Nine M8 screws of class 12.9 clamp a robot's cast aluminium arm to the output of its elbow reducer. Each pulls with about 30 kN, and its 13 mm head would sink into the casting. A piece is wanted between heads and casting.

All positions are from the reducer's axis.

- Screws: at radius 39 mm, in three groups around 60°, 180° and 300°. In each group they stand 21° apart.
- The screws pass the casting in 9 mm holes.
- The machined floor on which the piece lies is 94 mm across, at the bottom of a cup.
- A grease plug M10 on the axis must stay within reach of a key.
- The casting bears about 200 MPa under steady pressure.
- The joint also sees the elbow drive's peak of 612 N m, reversing.
- Yearly need: 3,000.

Under a bare head, 30 kN acts on a ring of 13 mm outside and 9 mm inside, 69 mm². That is 434 MPa, over twice what the casting bears.

One common ring serves all nine screws, since neighbouring heads stand only 14 mm apart and single washers could hardly be wider than the heads. It is 93 mm outside, which leaves 0.5 mm all round in the cup, and 58 mm inside, which keeps the grease plug open. Within a group each screw then has about 14.2 x 17.5 mm less its hole, 185 mm². Spread evenly, the pressure falls to about 160 MPa.

The ring itself must take the 434 MPa under the heads, so it is of 42CrMo4 and not of mild steel. It is 3 mm thick and flat, with nine 9 mm holes, so laser cutting makes it in one step. Tumbling takes off the burr, which would otherwise settle and loosen the screws.

The part in FreeCAD (millimetres):

```python
"""Elbow ring."""

import math

import FreeCAD as App
import Part
from FreeCAD import Vector


def polar(radius, angle):
    return radius * math.cos(math.radians(angle)), radius * math.sin(math.radians(angle))


CLEAR = {3: 3.4, 4: 4.5, 5: 5.5, 6: 6.6, 8: 9, 10: 11, 12: 13.5, 16: 18}
J3_RV = dict(bolts=((39, -21), (39, 0), (39, 21)), bolt=8)


def carrier_screws(rv):
    return [Vector(*polar(r, post + a), 0) for post in (60, 180, 300) for r, a in rv["bolts"]]


ELBOW_CUP = 96
RING_THICK = 3  # the screw heads bear on a steel ring, which spreads their preload over the aluminium


def pierce(shape, points, d):
    """Round holes through the ring."""
    return shape.cut([Part.makeCylinder(d / 2, RING_THICK, p) for p in points])


rv = J3_RV
cup = ELBOW_CUP

holes = carrier_screws(rv)
washer = Part.makeCylinder((cup - 3) / 2, RING_THICK)
washer = pierce(washer, [Vector(0, 0, 0)], 4 * rv["bolts"][0][0] - cup - 2)
washer = pierce(washer, holes, CLEAR[rv["bolt"]])

result = washer
Part.show(result)
```
